This shaft takes the drive from a bevel gear to the last reducer of a robot's wrist. Distances run along it from the point where the two gear shafts' axes cross.

- Keep clear of the first 12 mm, the room between the two gears.
- Bevel gear: 12 mm bore, back face at 34 mm, held by a 4 mm cross pin at 27 mm.
- Two 6001 bearings (12 mm bore), at 34 to 42 and 76 to 84 mm.
- Lip seal for a 16 mm surface, at 85 to 92 mm.
- Reducer's input hub: 12 mm bore, from 97 to 119 mm, keyway 4 mm wide. A washer and an M4 screw hold its outer end. It must not work loose when the thrust reverses.
- Torque 1.27 N m, 3.8 at peak, reversing; over 3,000 rpm.
- Grease on both sides of the seal.
- Yearly need: 600.

The shaft reverses at speed and has a cross hole and a keyseat, so it is turned from 42CrMo4. It runs from 13 to 118.5 mm.

One 12 mm diameter serves gear and bearings. A 16 mm collar from 84 to 97 mm does three jobs: it stops the outer bearing, carries the seal, and gives the hub a face to be clamped against.

The shaft ends 0.5 mm inside the hub. The washer therefore presses on the hub and never on the shaft's end, and the hub stays tight when the thrust reverses. The hub's seat is 0.03 mm under size, so it slides on by hand.

The keyseat is 16 mm long and 2.5 mm deep. It leaves 9.5 mm of steel across, where 3.8 N m makes about 23 MPa of shear. The M4 thread in the end is 9 mm deep and stays 1.5 mm from the keyseat's floor. The pin's hole is reamed to 3.98 mm for a press fit.

CAD program (build123d, mm):

```python
"""Nose shaft."""

import math
from collections import namedtuple
from build123d import *

LEAD_IN = 0.6
PLAY, WIDE_PLAY = 0.03, 0.1  # comes off a spigot that is pushed in by hand: ground or small ones, and turned ones over 60
PRESS = 0.02  # comes off the pin's hole, for a press fit; the bearings' seats stay at SHAFT_D
PITCH = {3: 0.5, 4: 0.7, 5: 0.8, 6: 1, 8: 1.25, 10: 1.5, 12: 1.75, 14: 1.5, 16: 2}
TAP_DRILL = {3: 2.5, 4: 3.3, 5: 4.2, 6: 5, 8: 6.8, 10: 8.5, 12: 10.2, 14: 12.5, 16: 14}
DRILL_POINT, JIG_POINT = 140, 118
KEYS = {12: (4, 2.5, 1.8), 14: (5, 3, 2.3), 22: (6, 3.5, 2.8), 45: (4, 2.5, 1.8)}  # DIN 6885, by shaft: width, depth in the shaft, depth in the hub; the entry for 45 is not used here, and its key is smaller than the standard's
OUT_PILOT = 4
MITRE_PIN = 27
MITRE_NOSE = 13
NOSE_TOP = 84
SHAFT_D, SHAFT_COLLAR, WAVE_HUB, WAVE_END = 12, 16, 97, 119
WAVE_DRAW = 0.5  # the nose shaft ends so far inside the wave generator's hub, which its end screw clamps to the collar
UP = (0, 0, 1)
FAR = (0, 1, 0)
REAR = (1, 0, 0)
Cut = namedtuple("Cut", "kind face size depth points spigot angle", defaults=([(0, 0)], 0, DRILL_POINT))


def facing(normal, x=0, y=0, z=0):
    """The plane through a point that looks along normal."""
    return Plane((x, y, z), FAR if normal[0] else REAR, normal)


def corners(w, h, x=0, y=0):
    return [(x + i * w / 2, y + j * h / 2) for i, j in ((1, 1), (-1, 1), (-1, -1), (1, -1))]


def outline(*points):
    """A closed outline through corners (x, y), or (x, y, radius) where they are rounded."""
    with BuildSketch() as sketch:
        Polygon(*[p[:2] for p in points], align=None)
        for x, y, radius in (p for p in points if len(p) == 3):
            fillet(sketch.vertices().sort_by_distance((x, y, 0))[0], radius)
    return sketch.sketch.face()


def chamfered(profile):
    """The corners (r, z) of a turned profile; a third number is that corner's chamfer."""
    points = []
    for before, corner, after in zip(profile[-1:] + profile[:-1], profile, profile[1:] + profile[:1]):
        here = Vector(corner[:2])
        points += [here + (Vector(p[:2]) - here).normalized() * corner[2] for p in (before, after)] if len(corner) == 3 else [here]
    return [(p.X, p.Y) for p in points]


def spun(section, at=Plane.XY):
    """A section (r, z), revolved about the normal of a plane."""
    with BuildPart() as part:
        with BuildSketch(Plane(at.origin, at.x_dir, -at.y_dir)):
            add(section)
        revolve(axis=Axis(at.origin, at.z_dir))
    return part.part


def turned(profile, at=Plane.XY):
    return spun(outline(*chamfered(profile)), at)


def tube(bore, outside, z0, z1):
    return turned([(bore / 2, z0), (outside / 2, z0), (outside / 2, z1), (bore / 2, z1)])


def prism(section, at, height, taper=0, edge=0):
    """A section raised from a plane, with draft and a rounded top edge."""
    with BuildPart() as part:
        with BuildSketch():
            add(section)
        extrude(amount=height, taper=taper)
        if edge:
            fillet(part.faces().sort_by(Axis.Z)[-1].edges(), edge)
    return at.location * part.part


def rounded(w, h, r, x=0, y=0):
    return outline(*[(*p, r) if r else p for p in corners(w, h, x, y)])


def drilled_depth(cut):
    """How deep the drill's full diameter goes."""
    return cut.depth + {"tap": 3 * PITCH.get(cut.size, 0), "ream": 2}.get(cut.kind, 0)


def point_length(d, angle=DRILL_POINT):
    return d / 2 / math.tan(math.radians(angle / 2))


def cutter(cut):
    """What one cut takes away, about its own origin."""
    low, high = (0, cut.depth) if cut.kind == "face" else (-cut.depth, 0)
    if isinstance(cut.size, tuple):
        return prism(rounded(*cut.size), Plane.XY.offset(low), cut.depth)
    r = cut.size / 2
    if cut.spigot:
        s = cut.spigot / 2
        return turned([(s, 0), (r, 0), (r, high), (0, high), (0, OUT_PILOT), (s, OUT_PILOT, LEAD_IN)])
    if cut.kind == "seat":
        return turned([(0, low), (r, low), (r, -LEAD_IN), (r + LEAD_IN, 0), (0, 0)])
    if cut.kind in ("tap", "ream"):
        core, floor = TAP_DRILL[cut.size] if cut.kind == "tap" else round(cut.size - 0.2, 1), -drilled_depth(cut)
        return turned([(0, floor - point_length(core, cut.angle)), (core / 2, floor), (core / 2, low), (r, low), (r, 0), (0, 0)])
    if cut.kind == "drill":
        return turned([(0, low - point_length(cut.size, cut.angle)), (r, low), (r, 0), (0, 0)])
    return tube(0, cut.size, low, high)


def spots(cut, lift=0):
    """The place of each of a cut's holes, lifted off its face."""
    return [cut.face.location * Pos(x, y, lift) for x, y in cut.points]


def machine(cuts):
    """Takes the cuts out of the part that is being built."""
    screw_holes = []
    for cut in cuts.values():
        tool = cutter(cut)
        tools = [place * tool for place in spots(cut)]
        if cut.kind == "tap":
            screw_holes += tools
        else:
            add(tools, mode=Mode.SUBTRACT)
    if screw_holes:
        add(screw_holes, mode=Mode.SUBTRACT)


def spigot_r(d):
    return (d - (WIDE_PLAY if d > 60 else PLAY)) / 2


def keyseat(shaft, z, length):
    width, depth, _ = KEYS[shaft]
    return Cut("pocket", facing(REAR, shaft / 2, 0, z), (width, length, width / 2 - 0.1), depth)


Shaft = namedtuple("Shaft", "collar seat end d key_l")
NOSE_SHAFT = Shaft(NOSE_TOP, WAVE_HUB, WAVE_END - WAVE_DRAW, SHAFT_D, 16)


def shaft_profile(s):
    r, collar, seat = SHAFT_D / 2, SHAFT_COLLAR / 2, spigot_r(s.d)
    return [(0, MITRE_NOSE), (r, MITRE_NOSE, LEAD_IN), (r, s.collar), (collar, s.collar), (collar, s.seat, 0.4), (seat, s.seat), (seat, s.end, LEAD_IN), (0, s.end)]


def shaft_cuts(s):
    return {"keyseat": keyseat(s.d, (s.seat + s.end) / 2, s.key_l), "pin": Cut("ream", facing(REAR, SHAFT_D / 2, 0, MITRE_PIN), 4 - PRESS, SHAFT_D + 0.5)}


NOSE_END_CUTS = {"end screw": Cut("tap", facing(UP, z=NOSE_SHAFT.end), 4, 9, angle=JIG_POINT)}
profile = shaft_profile(NOSE_SHAFT)
cuts = shaft_cuts(NOSE_SHAFT) | NOSE_END_CUTS

with BuildPart() as part:
    add(turned(profile))
    machine(cuts)

result = part.part
```
